A robot's camera sits in a housing split down the middle. Design the right half. The datum is the lens axis on the split plane: (x forward, z up).

- Camera board: 1.6 mm thick, back at x -4, 34.5 mm wide and 28 mm high. The lens is 14 mm across and needs an opening; so does a microphone at z 14.
- Three tapping screws of 2.2 x 22 mm come from the left half's outer face, 20 mm from the split, at (-9.8, 6), (-9.8, -14.3) and (11.3, -16.8).
- A 3.5 mm lead leaves at the lower back, (-18, -16.8), and must not pull on the board.
- Hinge axis at (-6, -34.3). On the right a lug with an open 3.2 mm fork stands from 10.4 to 13.4 mm out. The fork opens upward and ends about 3.3 mm above the axis; on the left a screw through a plain lug keeps the hinge from lifting out.
- Children will handle it.
- 1,000 a year.

All the openings can lie on the split plane, and that keeps the mould simple. The lens, the microphone and the lead each get half a hole in the rim, so nothing needs a slide. The shell is ABS, mostly about 2 mm thick, and parts at that rim.

The lead's opening is 3 mm for a 3.5 mm lead. Closing the halves squeezes it, and a pull stops there and not at the board.

Two ribs in the side wall leave 1.8 mm between them for the board's edge, so the camera needs no screws of its own.

A 22 mm screw from the far side only just crosses the split. The three bosses therefore reach 4.5 mm past it into the other half, which gives each screw 6.5 mm of plastic to bite in.

The neck runs down to the hinge and ends in a moulded 3 mm pin. It points along the draw and drops into the lug's fork.

Two places would be too thick to mould well if they were solid. The knuckle behind the pin, 6 mm against walls of 2 mm, would sink and hold voids where the pin needs sound plastic. It has a pocket from the split plane, 2 mm wide, 8 mm deep and down to z -35.3, which leaves about 2 mm all round. The bosses, up to 4.9 mm across behind their pilot holes, would leave sink marks in the cheek. Each has a 2.4 mm hole from the outside, 14 mm deep, which stops 2.5 mm short of the pilot hole and leaves a wall of about 1.3 mm. The three holes show in the cheek, but like the pocket they lie along the draw and need no slide.

CAD program (CadQuery, mm):

```python
"""Right camera shell, drawn on the split plane: x forward, y up (the brief's z), z outward to the right."""

import math
import cadquery as cq

DRAFT = 1
CAMERA_HINGE, HINGE_HALF = (-15.5, 70.5), (10.4, 13.4)
CAMERA_AT, CAMERA_HALF, LENS_D = (-9.5, 104.8), 20, 14
CAMERA_KNUCKLE = (CAMERA_HINGE[0] - CAMERA_AT[0], CAMERA_HINGE[1] - CAMERA_AT[1])
CAMERA_SCREWS, CAMERA_BOSS_SPLIT, CAMERA_BOARD_X = [(-9.8, 6), (-9.8, -14.3), (11.3, -16.8)], 4.5, -4
CAMERA_LEAD_AT = (-18, -16.8)
CAMERA_LEAD_FALL = 47.5
CAMERA_LEAD_GRIP = 3
TAPPING_PILOT, PILOT_DEPTH, PIN_D = 1.7, 8, 3
BOARD_T = 1.6


def polar(radius, degrees):
    return radius * math.cos(math.radians(degrees)), radius * math.sin(math.radians(degrees))


def finger(half_width, root, radius):
    """The knuckle's outline, from its root down around the pin, with rounded lower corners."""
    x, z = CAMERA_KNUCKLE
    left, right, end = x - half_width, x + half_width, z - half_width
    return (
        cq.Sketch()
        .polygon([(left, root), (left, end), (right, end), (right, root), (left, root)])
        .vertices("<Y")
        .fillet(radius)
    )


def cones(points, z, bottom, top, height):
    """Upright cones that stand at the points, on the level z."""
    cone = cq.Solid.makeCone(bottom, top, height)
    return cq.Workplane("XY", origin=(0, 0, z)).pushPoints(points).eachpoint(lambda loc: cone.moved(loc), True)


CAMERA_SKIN = {
    0: [(-21, -14), (-21, -1), (-18, 7.5), (-11, 17.5), (-1, 21.4), (13, 24.6), (20.4, 23.4), (20.8, 9.3), (18.6, 8.3), (18.6, 0), (19, -9.8), (21, -11.6), (21, -22), (19.5, -25), (-9, -25)],
    17: [(-20.6, -13.9), (-20.6, -1), (-17.6, 7.3), (-10.7, 17.1), (-1, 20.5), (8.5, 23), (11.8, 22.5), (13.2, 12), (11.5, 11), (13.5, 0.3), (16.5, -10.2), (19.2, -12.4), (19, -20), (14.2, -24.6), (-8.8, -24.6)],
    CAMERA_HALF: [(-19.8, -13.5), (-19.8, -1), (-16.8, 6.9), (-10, 15.9), (0, 18.3), (7, 20.3), (10, 20.4), (11.3, 12.3), (9.5, 11), (5, 0.8), (15.2, -11), (17.8, -12.9), (17.6, -19.7), (13.2, -24), (-8.4, -24)],
}
CHEEK_EDGE, CHEEK_STEP = [(9.6, 11.6), (4.8, 0.8), (15.4, -11.6)], 0.7  # the face lies a step behind the cheek
CAMERA_ROOM = {
    0: [(-19, -13.3), (-19, -1.3), (-16.2, 6.6), (-9.7, 15.9), (-0.4, 19.5), (12.8, 22.6), (18.4, 21.7), (18.6, 11.2), (16.6, 9.8), (16.6, 0), (17, -10.8), (19, -12.6), (19, -21.4), (18.3, -23), (-8.1, -23)],
    16: [(-18.6, -13.2), (-18.6, -1.3), (-15.8, 6.4), (-9.4, 15.5), (-0.4, 18.7), (8.4, 21), (10.2, 20.7), (11.2, 13.3), (9.5, 12), (11.4, 0.3), (14.6, -11.3), (17.2, -13.3), (17, -19.2), (13.4, -22.6), (-7.9, -22.6)],
    CAMERA_HALF - 2: [(-18.1, -12.9), (-18.1, -1.3), (-15.3, 6.1), (-9, 14.7), (0, 17.3), (7, 19.2), (9, 19.1), (10, 13), (8.4, 11.6), (4.6, 0.8), (13.8, -11.9), (16.3, -13.7), (16.1, -18.9), (12.7, -22.2), (-7.6, -22.2)],
}


def faceted(sections):
    wires = [cq.Wire.makePolygon([cq.Vector(x, y, z) for x, y in corners], close=True) for z, corners in sections.items()]
    return cq.Workplane(obj=cq.Solid.makeLoft(wires, True))


def camera_rooms():
    """The hollow of a camera half and of its neck, and the openings for the lens, the microphone and the lead."""
    x = CAMERA_KNUCKLE[0]
    neck = cq.Workplane("XY").center(x, -24.75).rect(4, 7.5).extrude(10.6, taper=DRAFT)
    openings = [
        cq.Workplane(obj=cq.Solid.makeCylinder(d / 2, 10, cq.Vector(start, z, 0), cq.Vector(1, 0, 0)))
        for d, start, z in ((LENS_D + 0.2, 12, 0), (2.4, 14, 14))
    ]
    inward = cq.Vector(*polar(1, CAMERA_LEAD_FALL), 0)
    grip = cq.Workplane(obj=cq.Solid.makeCylinder(CAMERA_LEAD_GRIP / 2, 6, cq.Vector(*CAMERA_LEAD_AT, 0) - inward * 2, inward))
    return [faceted(CAMERA_ROOM), neck, *openings, grip]


def camera_half(knuckle, split):
    """knuckle: how far its half of the hinge reaches out; split: where its screw bosses end."""
    x = CAMERA_KNUCKLE[0]
    ceiling = CAMERA_HALF - 1.5
    # the cheek's recess widens outward, so it is drawn at its wide end
    cheek = (
        cq.Workplane("XY", origin=(0, 0, CAMERA_HALF + CHEEK_STEP))
        .polyline([*CHEEK_EDGE, (22, CHEEK_EDGE[-1][1]), (22, CHEEK_EDGE[0][1])])
        .close()
        .offset2D(2 * CHEEK_STEP * math.tan(math.radians(DRAFT)), "intersection")
        .extrude(-2 * CHEEK_STEP, taper=DRAFT)
    )
    half = (
        faceted(CAMERA_SKIN)
        .cut(cheek)
        .union(cq.Workplane("XY").center(x, -27.2).rect(7.8, 6.4).extrude(12.6, taper=DRAFT))
        .union(cq.Workplane("XY").placeSketch(finger(3, -29, 2.8)).extrude(knuckle, taper=0.6))
    )
    for room in camera_rooms():
        half = half.cut(room)
    for rib_x in (CAMERA_BOARD_X - 0.8, CAMERA_BOARD_X + BOARD_T + 0.8):  # ribs that hold the camera's board
        half = half.union(cq.Workplane("XY", origin=(rib_x, 0, ceiling)).rect(1.4, 16).extrude(-5, taper=0.6))
    return half.union(cones(CAMERA_SCREWS, split, 2.2, 2.45, ceiling - split))


result = (
    camera_half(HINGE_HALF[0] - 0.3, -CAMERA_BOSS_SPLIT)
    # the cored holes for 2.2 mm screws for plastics
    .cut(cones(CAMERA_SCREWS, -CAMERA_BOSS_SPLIT, TAPPING_PILOT / 2 + 0.045, TAPPING_PILOT / 2 - 0.045, PILOT_DEPTH))
    # core out the bosses from the outside
    .cut(cones(CAMERA_SCREWS, CAMERA_HALF - 14, 1.05, 1.2, 14))
    # cores out the knuckle behind the pin, and opens into the neck's hollow
    .cut(cq.Workplane("XY").placeSketch(finger(1, -28, 0.8)).extrude(8, taper=0.6))
    .union(cones([CAMERA_KNUCKLE], HINGE_HALF[0] - 0.3, PIN_D / 2, PIN_D / 2 - 0.04, HINGE_HALF[1] - HINGE_HALF[0]))
)
```
